- Carries 7 kV at a few milliamps from a cable plug into a vacuum pump.
- It passes through the floor of a Kovar cup: a 2.5 mm hole, 4 mm long. Datum: the floor's vacuum side.
- On the air side the plug grips a contact 2.4 mm in diameter, which must stand 6 mm clear of the floor.
- On the vacuum side a stainless ribbon, 3 x 0.5 mm, is to be joined to it between 17 and 21 mm from the datum.
- From 6.5 to 15 mm it runs through an earthed opening 9 mm across; keep at least 2.5 mm of vacuum all round.
- The joint in the cup is helium tight through 300 °C bakes.
- Forces are only those of plugging in.
- One per pump, 1,000 a year.

Three jobs along one axis give three diameters, turned from Kovar bar so that pin and cup expand together and the braze between them is not strained.

The contact end is 2.4 mm across and 10 mm long: 4 mm lies in the cup's floor with 0.05 mm a side for braze, and 6 mm stands clear for the plug. A small chamfer leads the plug on.

Next comes a 3.5 mm shaft. Its shoulder sits flat on the cup, squares the pin before brazing and takes the pull when the plug comes out; the braze takes the push. In the 9 mm opening it leaves 2.75 mm all round, against 2.5 mm asked; a 4 mm shaft would use up all the margin.

The shaft ends at 16 mm, just past the opening. A 1.5 mm tail carries on to 21 mm. It is thin enough to heat quickly with the 0.5 mm ribbon, so the two can be spot welded over the 4 mm lap.

The part in CadQuery (millimetres):

```python
"""Pin. Its shoulder, on z = 0, squares it on the inner cup."""

import cadquery as cq

LEAD_X = 38
LEAD_LAP = 4
SLEEVE_X = 97.5
TIP_CHAMFER = 0.3
CONTACT_D = 2.4
CONTACT_L = 10
CUP_SOCKET = 2.5
INSULATOR_L = 20
BAND_L = 3
OUTER_CUP_L = 12
INNER_CUP_L = 15
INSULATOR_X = SLEEVE_X + CUP_SOCKET - OUTER_CUP_L + BAND_L - INSULATOR_L
INNER_CUP_X = INSULATOR_X + BAND_L - INNER_CUP_L
PIN_D, PIN_L, TAIL_D, TAIL_L = 3.5, INNER_CUP_X - LEAD_X, 1.5, LEAD_LAP + 1

result = (
    cq.Workplane("XY")
    .circle(PIN_D / 2)
    .extrude(TAIL_L - PIN_L)
    .faces("<Z")
    .workplane()
    .circle(TAIL_D / 2)  # thin enough to spot weld to the lead
    .extrude(TAIL_L)
    .faces(">Z")
    .workplane()
    .circle(CONTACT_D / 2)
    .extrude(CONTACT_L)
    .faces(">Z")
    .edges()
    .chamfer(TIP_CHAMFER)
)
```
